A drone's right aileron is built in two lengths. This is the outer one; the inner one holds the horn and drives it.

Datum: hinge axis at the inboard end. Sizes in mm, outboard and aft.
- Length up to the wing tip's gap: 385. The trailing edge lies 64 aft inboard, 56 at the outer end. The wing is 20 thick at the hinge inboard and 18 outboard.
- Hinge: a 3 mm pin along the whole length, and one fixed lug, 3 thick, at 205 outboard, which stands 4° askew to the axis.
- The wing's skins end 4.5 ahead of the axis. Travel is 20° each way, without touching them.
- The inner length has a spigot that reaches 12 outboard, from 8 to 30 aft, and fills the section 1.1 under its surface. The two are bonded.
- Air load at 30 m/s: 0.2 N m about the hinge.
- Keep it light, since its mass lies behind the hinge. 60 a year.

The load is tiny and the mass counts, so the aileron is a hollow shell with walls of 0.9 mm. It is sintered in PA12, which makes the closed hollow in one piece; a 5 mm hole in the outer end and the spigot's opening in the inner one let the powder out.

**Nose.** It is round about the hinge, of 8.6 radius inboard and 7.4 outboard, so it turns beneath the wing's skins. The aileron's own surface begins at the axis, 10 from it. At 20° that edge swings 10 x sin 20° = 3.4 forward, short of the skins at 4.5.

**Hinge.** The bore is 3.3 for the 3 mm pin. A slot 6 wide takes the fixed lug, askew as it is, with at least 0.8 to spare on each side, between cheeks 3 thick that bear on the pin.

**Drive.** An opening in the 2 mm end wall takes the spigot with 0.15 of clearance. Being 22 wide, it passes on 0.2 N m with only about 10 N at its edges.

The part in CadQuery (millimetres):

```python
"""Right outer aileron.

The origin is on the hinge axis, 372 inboard of this length's inboard end. Outboard is -x, so the part lies from x = -372 to -757; y is aft and z up.
"""

import math
import cadquery as cq

FLAP_WALL = 0.9
FIT = 0.3  # half of it is the clearance round the spigot
LEAD_IN = 0.5
ROOT_X = 155
WING_Z = 416
ROOT_LE, ROOT_TE, LE_SWEEP, TE_SWEEP = 531, 974, 0.0385, -0.0935
WING_THICK, WING_CAMBER, WING_EDGE = 0.14, 0.04, 1.0  # half of the trailing edge is one skin
OUTER_RIB = 1640
AILERON = [(1065, 818), (1820, 762)]  # x, y of the hinge line's ends
AILERON_NOSE, AILERON_SPLIT = (9.8, 7.4), 372  # two lengths for the printer
AILERON_SPIGOT = (8, 30, 12)
HINGE_D = 3
HINGE_PLAY = 0.3


def block(x0, x1, y0, y1, z0, z1):
    return cq.Workplane("XY").box(x1 - x0, y1 - y0, z1 - z0, centered=False).translate((x0, y0, z0))


def rod(d, x0, x1, y=0, z=0):
    return cq.Workplane("YZ", origin=(x0, y, z)).circle(d / 2).extrude(x1 - x0)


def solve(f, low, high):
    """Where f changes sign between low and high."""
    for _ in range(40):
        mid = (low + high) / 2
        low, high = (mid, high) if (f(mid) > 0) == (f(low) > 0) else (low, mid)
    return low


def foil_point(t, lead, chord, thick, camber, edge, wall=0):
    """y, z at t: -1 is the trailing edge below, 0 the nose, 1 the trailing edge above."""
    def on(t):
        u, r = t * t, abs(t)
        half = 5 * thick * chord * (0.2969 * r - 0.126 * u - 0.3516 * u ** 2 + 0.2843 * u ** 3 - 0.1036 * u ** 4) + edge * u
        z = camber * chord * u * (1 - u) * (1 - 0.625 * u) / 0.18 + (half if t > 0 else -half)
        return cq.Vector(lead + u * chord, z)
    way = (on(t + 0.001) - on(t - 0.001)).normalized()
    return on(t) + cq.Vector(way.y, -way.x) * wall


def foil_wire(point, end=1.0):
    """A closed section through point(t), cut off square at that share of the chord."""
    points = [point(k / 14 * math.sqrt(end)) for k in range(-14, 15)]
    return cq.Wire.assembleEdges([
        cq.Edge.makeSpline(points, parameters=list(range(29))),
        cq.Edge.makeLine(points[-1], points[0]),
    ])


def leading(x):
    return ROOT_LE + LE_SWEEP * (x - ROOT_X)


def trailing(x):
    return ROOT_TE + TE_SWEEP * (x - ROOT_X)


def wing_point(x, t, wall=0):
    p = foil_point(t, leading(x), trailing(x) - leading(x), WING_THICK, WING_CAMBER, WING_EDGE, wall)
    return cq.Vector(x, p.x, WING_Z + p.y)


def wing_z(x, y, side):
    return wing_point(x, side * solve(lambda t: wing_point(x, side * t).y - y, 0, 1)).z


hinge_ends = [cq.Vector(x, y, (wing_z(x, y, 1) + wing_z(x, y, -1)) / 2) for x, y in AILERON]
hinge_way = (hinge_ends[1] - hinge_ends[0]).normalized()
AILERON_L = (hinge_ends[1] - hinge_ends[0]).Length
AILERON_AT = cq.Location(
    cq.Plane(hinge_ends[0], hinge_way, hinge_way.cross(cq.Vector(0, 0, 1).cross(hinge_way)))
)


def wing(x0, x1, wall=0):
    """The wing between two stations, in the hinge's frame."""
    end = 0.96 if wall > 0 else 1
    sections = [foil_wire(lambda t: wing_point(x, t, wall), end) for x in (x0, x1)]
    return cq.Workplane(obj=cq.Solid.makeLoft(sections, True).moved(AILERON_AT.inverse))


def nose_zone(x0, x1, grow, front):
    """In a hinge's frame: the round nose of a control surface, and all aft of front."""
    r0, r1 = (AILERON_NOSE[0] + (AILERON_NOSE[1] - AILERON_NOSE[0]) * x / AILERON_L + grow for x in (x0, x1))
    return (
        cq.Workplane("XY")
        .polyline([(x0, 0), (x0, r0), (x1, r1), (x1, 0)])
        .close()
        .revolve(360, (0, 0, 0), (1, 0, 0))
        .union(block(x0, x1, front, 120, -40, 40))
    )


def aileron(x0, x1):
    """A hollow flap with a round nose, in its hinge's frame."""
    lug = (OUTER_RIB - hinge_ends[0].x) / hinge_way.x
    room = (
        nose_zone(x0 + 2, x1 - 2, -FLAP_WALL, 1.5)
        .intersect(wing(1040, 1850, FLAP_WALL))
        .cut(block(lug - 6, lug + 6, -20, 8, -20, 20))
    )
    flap = (
        nose_zone(x0, x1, 0, 0)
        .intersect(wing(1040, 1850))
        .cut(room)
        .cut(block(lug - 3, lug + 3, -20, 6, -20, 20))
        .cut(rod(HINGE_D + HINGE_PLAY, x0 - 1, x1 + 1))
    )
    # lead-ins of the hinge hole, either side of the lug's slot
    r = (HINGE_D + HINGE_PLAY) / 2
    for way in (1, -1):
        mouth = cq.Solid.makeCone(
            r + 2 * LEAD_IN, r - LEAD_IN, 3 * LEAD_IN,
            pnt=cq.Vector(lug + way * (3 - LEAD_IN), 0, 0), dir=cq.Vector(way, 0, 0),
        )
        flap = flap.cut(cq.Workplane(obj=mouth))
    for x in (x0, x1):
        flap = flap.cut(rod(5, x - 3, x + 3, 12, -1))  # lets the powder out
    return flap


def aileron_spigot(grow=0):
    """Lines up the two lengths and drives the outer one"""
    y0, y1, length = AILERON_SPIGOT
    zone = block(AILERON_SPLIT - 1, AILERON_SPLIT + length + grow, y0 - grow, y1 + grow, -20, 20)
    return zone.intersect(wing(1400, 1480, FLAP_WALL + 0.2 - grow))


part = aileron(AILERON_SPLIT, AILERON_L).cut(aileron_spigot(FIT / 2))

result = part.mirror("YZ")
```
